A small gearmotor lies on a flat deck with a wheel pressed straight onto its shaft. This part holds the motor down and in place.

- Motor can: 15 mm long, 12 mm round with two flats 10 mm apart, one flat on the deck.
- At the can's wheel end is the gearbox's back plate, a 12 × 10 mm rectangle 0.8 mm thick, its corners rounded to 0.6 mm. Beyond it the gearbox is open for 2.4 mm, up to its next plate; the gears and posts inside stay at least 0.6 mm within the back plate's edges.
- Deck: two 2.2 mm holes, 18.5 mm apart across the motor, 6 mm inboard of the back plate. M2 × 12 screws come from below.
- Pushing the wheel on gives up to 65 N along the shaft. The motor must not slide out either.
- A hand pressing on the vehicle lifts the gearbox end with about 70 N.
- Two per vehicle, 20,000 a year; indoor use.

Friction alone can't be trusted with 65 N along the shaft, so the clamp locks onto the gearbox's back plate. It is a U moulded in ABS, with an ear and a nut pocket on each side.

Two ribs in its nose take the plate between them. The inner one fills only the channel's top corners, which the round can leaves free but the square plate can't pass. It bears on about 1.05 mm² at each corner, so 65 N gives 31 MPa. The outer one overlaps the plate's edges by 0.5 mm and stops a pull.

The 1.2 mm roof acts as a spring. A pad under it touches the can before the feet reach the deck, and closing that 0.1 mm gap presses the motor down with an estimated 19 N. The open ends lean 3° so that the mould's halves can shut on each other. The 70 N lift goes into the roof near the side walls and must be tested.

CAD program (build123d, mm):

```python
"""Motor clamp."""

from math import radians, tan
from build123d import *

DRAFT = 0.6
SHUT_DRAFT = 3  # on edges where the halves of a mould shut on each other
MOTOR_W = 12
MOTOR_H = 10
GEAR_PLATE = 0.8
M2_CLEAR = 2.2
CLAMP_L = 12
CLAMP_WALL = 1.4
CLAMP_HOLES = 18.5
CLAMP_EAR_D, CLAMP_EAR_H, CLAMP_NUT_Z, CLAMP_NUT_AF = 7.4, 4, 2.2, 4.2
CLAMP_PLAY, CLAMP_R, CLAMP_ROOT_R = 0.1, 1.2, 0.7
CLAMP_GAP, CLAMP_ROOF, CLAMP_RELIEF, CLAMP_PAD_W, CLAMP_PAD_L = 0.1, 1.2, 0.3, 1, 8
CLAMP_STOP_L, CLAMP_STOP_R, CLAMP_KEY_L, CLAMP_KEY, CLAMP_KEY_R = 1.2, 3, 1.4, 0.5, 0.5
CLAMP_NOSE = GEAR_PLATE + CLAMP_PLAY + CLAMP_KEY_L
CLAMP_TOE = 0.5  # the open ends lean out toward the feet, so roof and key keep their length


def slope(height, draft=DRAFT):
    """How far a moulded wall leans over this height."""
    return height * tan(radians(draft))


def clamp_channel(start, end, half, height, radius):
    """A stretch of the room for the motor, open downward."""
    with BuildPart(mode=Mode.PRIVATE) as channel:
        with BuildSketch(Plane.YZ.offset(start)) as section:
            Polygon((-half, 0), (half, 0), (half - slope(height), height), (slope(height) - half, height), align=None)
            fillet(section.vertices().group_by(Axis.Y)[-1], radius)
        extrude(amount=end - start)
    return channel.part


def clamp_block():
    """The clamp before its channel is taken out; its nose points to the wheel, along +x."""
    height = MOTOR_H + CLAMP_RELIEF + CLAMP_ROOF
    length, width = CLAMP_L + CLAMP_NOSE + 2 * CLAMP_TOE, MOTOR_W + 2 * CLAMP_WALL + 0.3
    with BuildPart(mode=Mode.PRIVATE) as block:
        with BuildSketch(Plane.YZ.offset(-CLAMP_L / 2 - CLAMP_TOE)):
            Trapezoid(width, height, 90 - DRAFT, align=(Align.CENTER, Align.MIN))
        extrude(amount=length)
        with BuildSketch(Plane.XZ):
            with Locations((CLAMP_NOSE / 2, 0)):
                Trapezoid(length, height, 90 - SHUT_DRAFT, align=(Align.CENTER, Align.MIN))
        extrude(amount=width, both=True, mode=Mode.INTERSECT)
        fillet(block.edges().filter_by(Axis.X).group_by(Axis.Z)[-1], CLAMP_R)
        with BuildSketch():
            SlotCenterToCenter(CLAMP_HOLES, CLAMP_EAR_D, rotation=90)
        extrude(amount=CLAMP_EAR_H, taper=DRAFT)
        with BuildSketch(Plane.XY.offset(CLAMP_NUT_Z)):
            with GridLocations(0, CLAMP_HOLES, 1, 2):
                RegularPolygon(CLAMP_NUT_AF / 2, 6, major_radius=False)  # ISO 4032 M2
        extrude(amount=height, taper=-DRAFT, mode=Mode.SUBTRACT)
        with GridLocations(0, CLAMP_HOLES, 1, 2):
            Hole(M2_CLEAR / 2)
    return block.part


# N20 gearmotor, 12 x 10
half, roof = MOTOR_W / 2 + 1.5 * CLAMP_PLAY, MOTOR_H + CLAMP_RELIEF
plate, key = CLAMP_L / 2 - CLAMP_PLAY, CLAMP_L / 2 + GEAR_PLATE + CLAMP_PLAY
with BuildPart() as clamp:
    add(clamp_block())
    add(clamp_channel(-CLAMP_L, plate - CLAMP_STOP_L, half, roof, CLAMP_ROOT_R), mode=Mode.SUBTRACT)
    add(clamp_channel(plate - CLAMP_STOP_L, plate, half, roof, CLAMP_STOP_R), mode=Mode.SUBTRACT)
    add(clamp_channel(plate, key, half, MOTOR_H + CLAMP_PLAY, CLAMP_KEY_R), mode=Mode.SUBTRACT)
    add(clamp_channel(key, CLAMP_L, MOTOR_W / 2 - CLAMP_KEY, MOTOR_H - CLAMP_KEY, CLAMP_KEY_R), mode=Mode.SUBTRACT)
    with BuildSketch(Plane.XY.offset(roof)):
        with Locations((-CLAMP_NOSE / 2, 0)):
            SlotOverall(CLAMP_PAD_L, CLAMP_PAD_W)
    extrude(amount=-CLAMP_RELIEF - CLAMP_GAP)

result = clamp.part
```
